In a machine's welded tower, a lift slot interrupts the front cross rail; this piece is what remains on the right. Sideways from the tower's middle, the slot's edge lies at 240 mm and the corner post spans 268.5 to 308.5. The post's front face is 40 mm behind the front panel. The panel needs an M5 fixing at 260, at 837 mm height, and a 30 mm square rail that carries the front hood starts from the panel's plane at 270 to 300, between heights 818.5 and 848.5. Someone leaning on the hood may put 1 kN on that rail's end. The tower is coated after welding, and 120 are built a year.

The piece has to fill 40 mm from post to panel, so a 40 x 30 x 2.5 box section laid flat does it without a packer. S235 welds to the post and the hood's rail alike.

It runs from 246 to 308.5, 62.5 mm in all. The inner end stays 6 mm clear of the slot, and the outer end is flush with the post, which gives 40 mm of weld along top and bottom. With 1 kN acting 40 mm out, those welds, 30 mm apart, carry 1,000 x 40 / 30 = 1.3 kN each. That is little.

The panel's fixing is a 7 mm hole, countersunk to 8 for a flush rivet nut, 14 mm from the inner end. There a screw head clears the hood's rail by about 5 mm. Sawing and one jig-drilled hole make the whole part.

The part in build123d (millimetres):

```python
"""Front stub, drawn about its own middle: +x runs toward the lift slot, -y faces the front panel and z is up."""

from types import SimpleNamespace as Sizes
from build123d import *

WIDTH, LENGTH, HEIGHT, TOWER = 700, 980, 1780, 610
HALF = WIDTH / 2
DECK_Z, BOX_Z = 330, 850
SKIN = 1.5
LEDGE_Z = 302
FLOOR_Z = 68
CORNER_POST_X = 240
POST, POST_WALL, RAIL_W, RAIL_H, BAR, BAR_WALL = 40, 3, 40, 30, 30, 2.5
RING_Z = (DECK_Z + RAIL_H / 2, 837, HEIGHT - SKIN - RAIL_H / 2)
RING_X, RING_Y = HALF - SKIN - RAIL_W, TOWER / 2 - SKIN - RAIL_W  # inner faces of the rails, from the tower's middle
SIDE_SCREWS, END_SCREWS, ROOF_SCREWS = (-220, 0, 220), (-240, -90, 90, 240), (-150, 150)
SIDE_BOLTS, END_BOLTS = (-170, 170), (-200, 200)
BEARER_Y = (100, 454)
BOX_X = 285
TOP_BEARER_Z = RING_Z[2] - RAIL_H
HOOD_SCREWS, FACE_SCREWS = (660, 900), (580, 790)
FRONT_RAIL_END, FRONT_STUB_END, STUB_SCREW = -50, 246, 260
RIVET_HOLE = 7
RIVET_SINK = 8
NOSE_SCREW_X = 220
LIFT_X = 135
PARTITION = Sizes(z=(853, 1747), screws=(930, 1220, 1640), bush_z=1420)  # parts the chain's shaft from the control cabinet
HOPPER = Sizes(x=110, y=sum(BEARER_Y) / 2, z=520, w=330, l=304, h=740, t=2, slope=110, floor=4, hanger=80, hanger_t=3)  # 60 l, 84 below the lid
STAND = Sizes(x=(245, 308, 346), z=420, l=164, t=5, screws=(70, 200))  # holds the manifold in the pump door's opening
BACKPLATE = Sizes(w=384, z=(865, 1705), t=2.5, screws=(895, 1285, 1675))
CLEAR = {3: 3.4, 4: 4.5, 5: 5.5, 6: 6.6, 8: 9, 10: 11}
CUT = Mode.SUBTRACT
BELOW = (Align.CENTER, Align.CENTER, Align.MAX)
UP = (0, 0, 1)
BACK = (0, -1, 0)
RIGHT = (1, 0, 0)


def facing(at, way, x=None):
    """A place whose z points that way. On upright faces its y is up."""
    way = Vector(way)
    return Plane(origin=at, z_dir=way, x_dir=x or (Vector(UP).cross(way) if abs(way.Z) < 0.9 else RIGHT)).location


def about(size, middle=0):
    return middle - size / 2, middle + size / 2


def holes(places, d, depth):
    if places:
        with Locations(*places):
            Cylinder(d / 2, depth, align=BELOW, mode=CUT)


SKIRT_END_SCREWS = (115, 260)
CORNER_POST_L = LEDGE_Z - 3 - FLOOR_Z
CORNER_POST_Z = FLOOR_Z + CORNER_POST_L / 2
POST_L = HEIGHT - SKIN - DECK_Z
UPRIGHT_L = TOP_BEARER_Z - RING_Z[1] - BAR
UPRIGHT_Z = (TOP_BEARER_Z + RING_Z[1]) / 2
BOX_RAIL_L = LENGTH - TOWER - BAR
BOX_RAIL_Y = TOWER - SKIN + BOX_RAIL_L / 2
BOX_POST_L = BOX_Z - SKIN - DECK_Z - BAR
BOX_POST_Z = DECK_Z + BAR + BOX_POST_L / 2
FRONT_RAIL_X, FRONT_STUB_X = (FRONT_RAIL_END - RING_X) / 2, (FRONT_STUB_END + RING_X) / 2
MAST_BOLTS = (LIFT_X - 25, LIFT_X + 25)
HANGER_BOLTS = (HOPPER.x - HOPPER.hanger, HOPPER.x + HOPPER.hanger)


def tube_sizes(length, w=BAR, h=BAR, wall=BAR_WALL, side=(), top=(), bolts=(), across=()):
    """Steel tube along x. side and top take rivet nuts (-y, +z); the screws of bolts and across go in through the near wall and bear on the far one."""
    on_side, on_top = lambda row: [facing((x, -w / 2, 0), BACK) for x in row], lambda row: [Pos(x, 0, h / 2) for x in row]
    return Sizes(length=length, w=w, h=h, wall=wall, side=on_side(side), top=on_top(top), bolts=on_top(bolts), across=on_side(across))


TUBES = {
    "Corner post": tube_sizes(CORNER_POST_L, side=[z - CORNER_POST_Z for z in SKIRT_END_SCREWS]),
    "Bumper rail": tube_sizes(2 * CORNER_POST_X - BAR),
    "Tower post": tube_sizes(POST_L, POST, POST, POST_WALL),
    "Side sill": tube_sizes(2 * RING_Y, RAIL_W, side=SIDE_SCREWS, top=STAND.screws, bolts=SIDE_BOLTS),
    "Side rail": tube_sizes(2 * RING_Y, RAIL_W, side=SIDE_SCREWS, top=ROOF_SCREWS),
    "Rear sill": tube_sizes(2 * RING_X, RAIL_W, side=END_SCREWS, bolts=END_BOLTS),
    "End rail": tube_sizes(2 * RING_X, RAIL_W, side=END_SCREWS, top=ROOF_SCREWS),
    "Front rail": tube_sizes(RING_X + FRONT_RAIL_END, RAIL_W, side=[FRONT_RAIL_X - x for x in END_SCREWS[:2]]),
    "Front stub": tube_sizes(RING_X - FRONT_STUB_END, RAIL_W, side=[FRONT_STUB_X - STUB_SCREW]),
    "Middle bearer": tube_sizes(2 * RING_X, top=HANGER_BOLTS, across=MAST_BOLTS),
    "Top bearer": tube_sizes(2 * RING_X + RAIL_W, across=MAST_BOLTS),
    "Upright": tube_sizes(UPRIGHT_L, side=[z - UPRIGHT_Z for z in BACKPLATE.screws], top=[z - UPRIGHT_Z for z in PARTITION.screws]),
    "Box rail": tube_sizes(BOX_RAIL_L, top=[y - BOX_RAIL_Y for y in HOOD_SCREWS]),
    "Box post": tube_sizes(BOX_POST_L, side=[z - BOX_POST_Z for z in FACE_SCREWS]),
    "Box sill": tube_sizes(2 * BOX_X + BAR, side=about(2 * NOSE_SCREW_X), bolts=END_BOLTS),
}
name = "Front stub"

t = TUBES[name]
with BuildPart() as part:
    with BuildSketch(Plane.YZ):
        RectangleRounded(t.w, t.h, t.wall + 1)
        RectangleRounded(t.w - 2 * t.wall, t.h - 2 * t.wall, 1, mode=CUT)
    extrude(amount=t.length / 2, both=True)
    if t.side or t.top:
        with Locations(*t.side, *t.top):
            CounterSinkHole(RIVET_HOLE / 2, RIVET_SINK / 2, t.wall, 90)
    for places, depth in ((t.bolts, t.h), (t.across, t.w)):
        holes(places, CLEAR[8], depth)
        holes(places, 18, t.wall)

result = part.part
```
